Please design the middle section of a servo case, 23 × 12 mm in plan; 5,000 a year. Datum: plan centre, lower seam z = 0, upper seam z = 11.

- Covers: they locate on this part. The upper cavity is 10.6 wide with round ends centred at x −5.79 and 5.15; the lower one is 10.6 wide from x −10.7 and runs into a Ø12.1 bore round the motor. M1.4 screws pass at (±10.4, ±4.9).
- Motor, from below: Ø12 at x 5.15, front face z 9.8, nose Ø2.49 × 0.95, pinion Ø1.74 up to z 11.65. It must shed heat.
- Output bearing: Ø7 × 2 at x −5.79, top at z 11, 70 N. Under it the shaft's magnet carrier, Ø3.9, reaches with its magnet down to z 5.5.
- Gear pins, held firmly, up to 60 N each: Ø1.3 at x 0.65, Ø1.1 at x 5.15. The upper cover holds their top ends.
- First gear: Ø7.8 round the Ø1.3 pin, z 11.1 to 11.55, on a Ø2.4 × 0.2 shim.
- Second gear: hollow, Ø3.8 inside; its shim rests at z 13.2.
- Sensor board: 8.7 × 9.4 from x −10.1, top at z 3.7, M1.4 screws at (−2.89, ±3.2).
- Lead grommet: 5.6 wide, across the lower seam at −x.

Everything here hangs on the distances between bearing, pins and motor, so one milled piece of 6061-T6 holds them all. Aluminium also draws heat from the bonded motor.

The motor is as wide as the case. Its 12.05 bore breaks through both sides, so I mill windows 3.4 wide rather than leave feather edges; the wall beside them is still only about 0.2.

Above the motor is a 1.2 deck with a 2.5 pilot for the nose. The short pin can't pass through the motor pinion, so a bridge, 3.4 across and 2.2 high, carries it 1 mm deep. A slit 0.8 high lets the first gear run under the bridge. The long pin is pressed through the deck, and its shim lies in a 0.1 recess, which keeps it in place while the gear slides in.

Lips 1.2 high locate both covers with 0.03 play a side; the lower one is open for 6 mm at the grommet, and also towards the motor, so it can't stop its cover from sliding to −x. The motor does that, with 0.05 play in the cover's bore. A ledge and two blind threads hold the sensor board.

The model, in build123d:

```python
"""Middle case."""

import math
from collections import namedtuple
from build123d import *

UP = (Align.CENTER, Align.CENTER, Align.MIN)
DOWN = (Align.CENTER, Align.CENTER, Align.MAX)
SIDES = (-1, 1)
CASE_L, CASE_W, CORNER_R = 23, 12, 0.8
BOTTOM_H = 8
MIDDLE_H = 11
WINDOW_W = 3.4
WINDOW_DROP = 0.9
WINDOW_Y, WINDOW_R = 4, 1.5  # where a window's top runs out in the deck
LEAD_IN = 0.3  # on the upper lip, the bearing seat and the motor pilot
FINE_LEAD_IN = 0.1  # where a wall or seat can spare no more, and the mating piece brings the rest
LIP_H, LIP_T, TOP_LIP_T, LIP_PLAY, LIP_END_R = 1.2, 0.5, 0.55, 0.03, 0.2  # the middle case locates both its neighbours
POCKET_R = 1.6  # upright corners of the milled pockets
SCREW_D = 1.4
SCREW_EDGE, SCREW_HOLE = 1.1, 1.5
TAP_DRILL = 1.1
TAP_SINK = 0.1
SCREWS = [(sx * (CASE_L / 2 - SCREW_EDGE), sy * (CASE_W / 2 - SCREW_EDGE)) for sx, sy in ((1, 1), (-1, 1), (-1, -1), (1, -1))]
Teeth = namedtuple("Teeth", "module count shift backlash flank_depth coat")
PINION_FLANK, WHEEL_FLANK = 0.85, 0.7  # how deep the involute runs, in modules: a wheel's tips clear its pinion's root arcs
PLATING = 0.003  # nickel on the output gear, whose flanks are moulded that much under size


def stage(module, pinion, wheel, shift, backlash, wheel_coat=0):
    return Teeth(module, pinion, shift, backlash, PINION_FLANK, 0), Teeth(module, wheel, -shift, backlash, WHEEL_FLANK, wheel_coat)


MOTOR_PINION, WHEEL_1 = stage(0.15, 9, 51, shift=0.4, backlash=0.03)
PINION_3, OUTPUT_WHEEL = stage(0.28, 10, 36, shift=0.4, backlash=0.01, wheel_coat=PLATING)
MOTOR_X = 5.15
MIDDLE_X = MOTOR_X - WHEEL_1.module * (MOTOR_PINION.count + WHEEL_1.count) / 2
OUTPUT_X = MIDDLE_X - OUTPUT_WHEEL.module * (PINION_3.count + OUTPUT_WHEEL.count) / 2
Pin = namedtuple("Pin", "d length shim_d shim_t")
LONG_PIN, SHORT_PIN = Pin(1.3, 8.4, 2.4, 0.2), Pin(1.1, 6, 1.8, 0.1)
PIN_PRESS = 0.01
SHORT_PIN_SEAT = 1
SHIM_SEAT_D, SHIM_SEAT_H = 2.5, 0.1  # keeps the large shim in place while gear 1 slides in over it
ROOM_W = 10.6
BRIDGE_D, BRIDGE_H, SLIT_D, SLIT_H = 3.4, 2.2, 8.2, 0.8  # the bridge over the motor pinion carries the short pin; gear 1 runs in its slit
PINION_ROOM_D, PINION_ROOM_H = 2.3, 0.85
Bearing = namedtuple("Bearing", "bore outside width")
LOWER = Bearing(4, 7, 2)
SHOULDER_W = 0.45
SEAT_PRESS = 0.01
LOWER_SEAT = LOWER.outside - SEAT_PRESS
MOTOR_BORE = 12.05
DECK_T = 1.2
PILOT_D = 2.5
PILOT_H = 1.1
SIDE_WALL = 0.7
END_WALL = 0.8
CORNER_CUT = 2.3
LEDGE_Z = 2.8
LEDGE_PLAY = 0.3
SENSOR_LEDGE_W = 0.45
BAY_END_X, BAY_ROOF_T, LIP_END_X, LIP_GAP = -1.3, 2.6, -3, 6
BOARD_T = 0.8
STACK_H = 7
SENSOR_LEDGE_Z = LEDGE_Z + LEDGE_PLAY + 2 * BOARD_T + STACK_H - BOTTOM_H
BOARD_SCREWS = [(2.9, s * 3.2) for s in SIDES]  # from the output axis; they draw the sensor board against its ledge
BOARD_TAP_DEPTH = 3.2
BOARD_DRILL_DEPTH = 4
LAND_X = 4.4


def half_section(*points):
    """A section to revolve about z, from (radius, z) corners."""
    with BuildSketch(Plane.XZ) as section:
        with BuildLine():
            Polyline(*points, close=True)
        make_face()
    return section.sketch


def bore_section(d, depth, z, way, lead_in=LEAD_IN):
    """A flat-bottomed bore with a lead-in, entered at height z and running up (way 1) or down (-1)."""
    return half_section((0, z), (d / 2 + lead_in, z), (d / 2, z + way * lead_in), (d / 2, z + way * depth), (0, z + way * depth))


def tapped_section(d, depth, drill, drill_depth, z, way):
    """A blind tapped hole with its countersink and the point of a 140 degree drill."""
    point = drill / 2 * math.tan(math.radians(20))
    steps = ((0, 0), (d / 2 + TAP_SINK, 0), (d / 2, TAP_SINK), (d / 2, depth), (drill / 2, depth), (drill / 2, drill_depth), (0, drill_depth + point))
    return half_section(*[(r, z + way * h) for r, h in steps])


def revolved(section, *places):
    """A section revolved about an upright axis at each place."""
    with BuildPart() as tool:
        revolve(section, Axis.Z)
    return [Pos(*place) * tool.part for place in places]


def case_outline():
    with BuildSketch() as outline:
        RectangleRounded(CASE_L, CASE_W, CORNER_R)
    return outline.sketch


def room_outline(inset=0):
    """The gear room, round at both ends."""
    with BuildSketch() as outline:
        with Locations(((OUTPUT_X + MOTOR_X) / 2, 0)):
            SlotCenterToCenter(MOTOR_X - OUTPUT_X, ROOM_W - 2 * inset)
    return outline.sketch


def bay_outline(inset, end_x, end_r=POCKET_R):
    """The electronics bay, its corners cut off beside the screws."""
    x, y = -CASE_L / 2 + END_WALL + inset, CASE_W / 2 - SIDE_WALL - inset
    cut = CORNER_CUT - inset * (2 - math.sqrt(2))
    with BuildSketch() as outline:
        Polygon((end_x, -y), (end_x, y), (x + cut, y), (x, y - cut), (x, cut - y), (x + cut, -y), align=None)
        fillet(outline.vertices().sort_by(Axis.X)[:4], POCKET_R)
        fillet(outline.vertices().group_by(Axis.X)[-1], end_r)
    return outline.sketch


def sensor_room_outline():
    """The room over the sensor board: inside its ledge, and between the two lands for its screws."""
    inset = LIP_T + SENSOR_LEDGE_W
    x, y = -CASE_L / 2 + END_WALL + inset, CASE_W / 2 - SIDE_WALL - inset
    cut, tip = CORNER_CUT - inset * (2 - math.sqrt(2)), OUTPUT_X + LAND_X
    with BuildSketch() as outline:
        Polygon((tip - y, -y), (tip, 0), (tip - y, y), (x + cut, y), (x, y - cut), (x, cut - y), (x + cut, -y), align=None)
        fillet(outline.vertices(), POCKET_R)
    return outline.sketch


def lip_outline():
    """The outside of the lips that enter the bottom case."""
    return bay_outline(LIP_PLAY, LIP_END_X, LIP_END_R)


with BuildPart() as middle:
    extrude(case_outline(), MIDDLE_H)
    extrude(Pos(0, 0, MIDDLE_H) * room_outline(LIP_PLAY), LIP_H)
    chamfer(middle.edges().group_by(Axis.Z)[-1], LEAD_IN)
    extrude(Pos(0, 0, MIDDLE_H) * room_outline(TOP_LIP_T), LIP_H, mode=Mode.SUBTRACT)
    extrude(lip_outline(), -LIP_H)
    chamfer(middle.edges().group_by(Axis.Z)[0], FINE_LEAD_IN)
    Box(CASE_L, LIP_GAP, LIP_H, align=DOWN, mode=Mode.SUBTRACT)
    # Bridge over the motor pinion, slit for the wheel of gear 1
    with Locations((MOTOR_X, 0, MIDDLE_H)):
        Cylinder(BRIDGE_D / 2, BRIDGE_H, align=UP)
    with Locations((MIDDLE_X, 0, MIDDLE_H)):
        Cylinder(SLIT_D / 2, SLIT_H, align=UP, mode=Mode.SUBTRACT)
        Cylinder(SHIM_SEAT_D / 2, SHIM_SEAT_H, align=DOWN, mode=Mode.SUBTRACT)
    add(revolved(bore_section(SHORT_PIN.d - PIN_PRESS, SHORT_PIN_SEAT, MIDDLE_H + BRIDGE_H, -1, FINE_LEAD_IN), (MOTOR_X, 0)), mode=Mode.SUBTRACT)
    add(revolved(bore_section(LONG_PIN.d - PIN_PRESS, DECK_T, MIDDLE_H - SHIM_SEAT_H, -1, FINE_LEAD_IN), (MIDDLE_X, 0)), mode=Mode.SUBTRACT)
    # Motor bore with its pilot and its two windows
    with Locations((MOTOR_X, 0)):
        Cylinder(MOTOR_BORE / 2, MIDDLE_H - DECK_T, align=UP, mode=Mode.SUBTRACT)
        Cylinder(PINION_ROOM_D / 2, MIDDLE_H + PINION_ROOM_H, align=UP, mode=Mode.SUBTRACT)
    add(revolved(bore_section(PILOT_D, PILOT_H, MIDDLE_H - DECK_T, 1), (MOTOR_X, 0)), mode=Mode.SUBTRACT)
    with BuildSketch():
        with Locations(*[(MOTOR_X, s * (WINDOW_Y + CASE_W / 2)) for s in SIDES]):
            RectangleRounded(WINDOW_W, CASE_W, WINDOW_R)
    extrude(amount=MIDDLE_H - WINDOW_DROP, mode=Mode.SUBTRACT)
    # Sensor bay, with ledge and threads for the board, and the lower bearing's seat over it
    extrude(Pos(0, 0, -LIP_H) * bay_outline(LIP_T, BAY_END_X), LIP_H + SENSOR_LEDGE_Z, mode=Mode.SUBTRACT)
    extrude(sensor_room_outline(), MIDDLE_H - BAY_ROOF_T, mode=Mode.SUBTRACT)
    thread = tapped_section(SCREW_D, BOARD_TAP_DEPTH, TAP_DRILL, BOARD_DRILL_DEPTH, SENSOR_LEDGE_Z, 1)
    add(revolved(thread, *[(OUTPUT_X + x, y) for x, y in BOARD_SCREWS]), mode=Mode.SUBTRACT)
    add(revolved(bore_section(LOWER_SEAT, LOWER.width, MIDDLE_H, -1), (OUTPUT_X, 0)), mode=Mode.SUBTRACT)
    with Locations((OUTPUT_X, 0)):
        Hole(LOWER.outside / 2 - SHOULDER_W)
    with Locations(*SCREWS):
        Hole(SCREW_HOLE / 2)

result = middle.part
```
